A code lock needs one spring that makes three dials click. Datum: the dials' common axis, with up toward the lock's cover.

The dials are 16.6 mm across, 4 mm wide and 7.3 mm apart. Each has ten V notches, 36 degrees apart, with their roots at 6.9 mm radius; one points straight up at every digit. The cover's underside is 10.74 mm above the axis and traps the spring. Two 1.7 mm studs rise through it there, 6.35 mm to one side of the axis, midway between neighbouring dials.

Each dial should feel 1 to 1.6 N and turn independently. Figure on 20 openings a day for five years, with several clicks each time, indoors and greased. 100,000 locks a year.

Three separate springs would be awkward to place, so one comb serves all the dials: a spine under the cover, with a finger for each. It is stamped from hard spring strip, 0.18 mm thick, then nickel plated and baked.

The spine is 25.2 mm long and has two 1.85 mm holes for the studs. The fingers cross over the dials and bend down on the far side. There a bent corner drops into the notch 36 degrees from the top, about 7.2 mm from the axis. Crossing over gives a longer, softer finger than pressing on the near side.

Each finger tapers from 6.2 mm at the root to 2.4 mm, so that the bending is spread along it. The bends have a 1.6 mm radius, gentle for hard strip.

The program draws the comb loose, with each finger bent 8 degrees further down at its root than it sits in the lock. Formed as they sit, the fingers would barely touch the notches at rest, and the ridges between would lift them 1.1 mm instead of about 2.5. The dials would still click, but with less than half the force. The stresses below include the further bend.

Fatigue decides the thickness. I estimate that a click takes a finger up to 890 MPa, and 1,030 with the dial pressed in, which is 0.95 of the fatigue limit for 1,400 MPa strip. That margin is thin and needs a life test.

CAD program (FreeCAD, mm):

```python
"""Detent comb, drawn loose; in the lock, the dials hold its fingers 8 degrees further up.

The origin is level with the spine's underside, 10.56 mm above the dials' axis, and 19.4 mm before the middle of the first dial.
x runs along the dials' axis and z points up, toward the cover.
"""

import math

import FreeCAD as App
import Part
from FreeCAD import Vector

DIALS = 3
DIAL_PITCH = 7.3
FIRST_DIAL = 19.4
DIAL_X = [FIRST_DIAL + i * DIAL_PITCH for i in range(DIALS)]
STUD_HOLE = 1.85
STUD_Y = 6.35
STUDS = [*[(x + DIAL_PITCH / 2, STUD_Y) for x in DIAL_X[:2]], (38.2, -STUD_Y), (41, STUD_Y)]
COMB_T, COMB_R, COMB_SPINE, FINGER_ROOT, FINGER_TIP = 0.18, 1.6, 4.9, 6.2, 2.4
COMB_X = (11.9, DIAL_X[-1] + FINGER_ROOT / 2)
COMB_LINE = [(-6.5, -5), (-4.05, -5), (-2.8, -1.5), (4.5, COMB_T / 2), (8.1, COMB_T / 2)]  # as it sits in the lock
COMB_FREE = 8  # degrees that the fingers are bent further down than they sit


def folded(line, t, r, width):
    """Sheet of that width along x, bent along a middle line in y and z."""
    edges = []
    # up one side of the sheet, then back down the other
    for way in (line, line[::-1]):
        points = [Vector(0, y, z) for y, z in way]
        legs = [(b - a).normalize() for a, b in zip(points, points[1:])]
        sides = [Vector(0, -u.z, u.y) * (t / 2) for u in legs]
        start, end = points[0] + sides[0], points[-1] + sides[-1]
        for corner, u, v, m, n in zip(points[1:], legs, legs[1:], sides, sides[1:]):
            bend = u.getAngle(v)
            setback = (r + t / 2) * math.tan(bend / 2)
            a, b = corner - u * setback + m, corner + v * setback + n
            bulge = (b - a).Length / 2 * math.tan(bend / 4)
            middle = (a + b) * 0.5 + (u - v).normalize() * bulge
            edges.append(Part.LineSegment(start, a).toShape())
            edges.append(Part.Arc(a, middle, b).toShape())
            start = b
        edges.append(Part.LineSegment(start, end).toShape())
        # across the thickness to the other side
        edges.append(Part.LineSegment(end, points[-1] - sides[-1]).toShape())
    return Part.Face(Part.Wire(edges)).extrude(Vector(width, 0, 0))


def loosened(line, angle):
    """The comb's middle line with its finger turned down about the corner at its root."""
    c, s = math.cos(math.radians(angle)), math.sin(math.radians(angle))
    y0, z0 = line[-2]
    finger = [(y0 + (y - y0) * c - (z - z0) * s, z0 + (y - y0) * s + (z - z0) * c) for y, z in line[:-2]]
    return finger + line[-2:]


def comb_outline(tip, knee, root, back):
    """A spine with a tapered finger for each dial."""
    side = [(FINGER_TIP / 2, tip), (FINGER_TIP / 2, knee), (FINGER_ROOT / 2, root), (FINGER_ROOT / 2, back)]
    finger = side + [(-x, y) for x, y in reversed(side)]
    spine = Part.makeBox(COMB_X[1] - COMB_X[0], back - COMB_SPINE, 20, Vector(COMB_X[0], COMB_SPINE, -10))
    fingers = []
    for x in DIAL_X:
        points = [Vector(x + dx, y, -10) for dx, y in finger]
        fingers.append(Part.Face(Part.makePolygon(points + points[:1])).extrude(Vector(0, 0, 20)))
    return spine.multiFuse(fingers).removeSplitter()


FREE_LINE = loosened(COMB_LINE, COMB_FREE)
tip, knee, root, back = [FREE_LINE[i][0] for i in (0, 2, 3, 4)]
outline = comb_outline(tip - COMB_T, knee, root, back)  # reaches past the tips, so that they end square
holes = [Part.makeCylinder(STUD_HOLE / 2, 2, Vector(x, y, -1)) for x, y in STUDS[:2]]
comb = folded(FREE_LINE, COMB_T, COMB_R, 2 * COMB_X[1]).common(outline)
for hole in holes:
    comb = comb.cut(hole)

result = comb.removeSplitter()
Part.show(result)
```
